Motor leads meet their supply cable at a terminal block beside a moving slider, and this part carries the block and the cable's clamp. Take the block's centre as datum, x outward from the slider. The block's foot is 16 x 44 mm with M3 screws at (0, ±18.5); the clamp is 9 x 26 mm with M3 screws at (40, ±9). The only support is a 6 mm thick plastic plate on a granite base. It lies under x below -38 for y from -26 to 51, and under x below -2 for y from 34 to 51. Magnets sweep over everything inward of x = -42, 11.2 mm above the granite. The cable may be tugged with about 30 N, and the block's middle pole must earth this part. Make 30 a year.

The block and clamp lie beside their support, so the part is a flat plate that reaches over from it. It is laser-cut from 3 mm aluminium, which gives the M3 screws six turns of thread without nuts underneath.

Its top lies 6 + 3 = 9 mm above the granite, 2.2 mm below the magnets. Raised heads would use up that gap, so four countersunk M2.5 screws hold it: at (-45, 16), (-45, 42), (-28, 44) and (-9, 44). They spread over both arms of the support and take the cable's tug as a wide group. Their heads are 1.6 mm deep, about half the plate.

Corners have a 2 mm radius. The plate is anodised black. That film insulates, so it has to be removed under the block's earthing foot.

The model, in CadQuery:

```python
"""Terminal plate."""

import cadquery as cq

CLEAR = {2.5: 2.9, 3: 3.4, 4: 4.5, 5: 5.5, 6: 6.6, 12: 14}
SUNK_HEAD = 2.24  # ISO 10642 head, in screw diameters
TERMINAL_PLATE_T = 3
TERMINAL_PLATE = [(-51, 50), (-2, 50), (10, 22), (46, 22), (46, -24), (-32, -24), (-32, 9), (-51, 9)]
TERMINAL_PLATE_SCREWS = [(-45, 16), (-45, 42), (-28, 44), (-9, 44)]
TERMINAL_SCREWS = [(0, -18.5), (0, 18.5)]
CLAMP_X = 40
CLAMP_SCREW_Y = 9
CLAMP_SCREWS = [(CLAMP_X, s * CLAMP_SCREW_Y) for s in (-1, 1)]

result = (
    cq.Workplane("XY")
    .polyline(TERMINAL_PLATE)
    .close()
    .extrude(TERMINAL_PLATE_T)
    .edges("|Z")
    .fillet(2)
    .faces(">Z")
    .workplane(origin=(0, 0, 0))
    .pushPoints(TERMINAL_PLATE_SCREWS)
    .cskHole(CLEAR[2.5], SUNK_HEAD * 2.5, 90)
    .faces(">Z")
    .workplane(origin=(0, 0, 0))
    .pushPoints(TERMINAL_SCREWS + CLAMP_SCREWS)
    .hole(3)
)
```
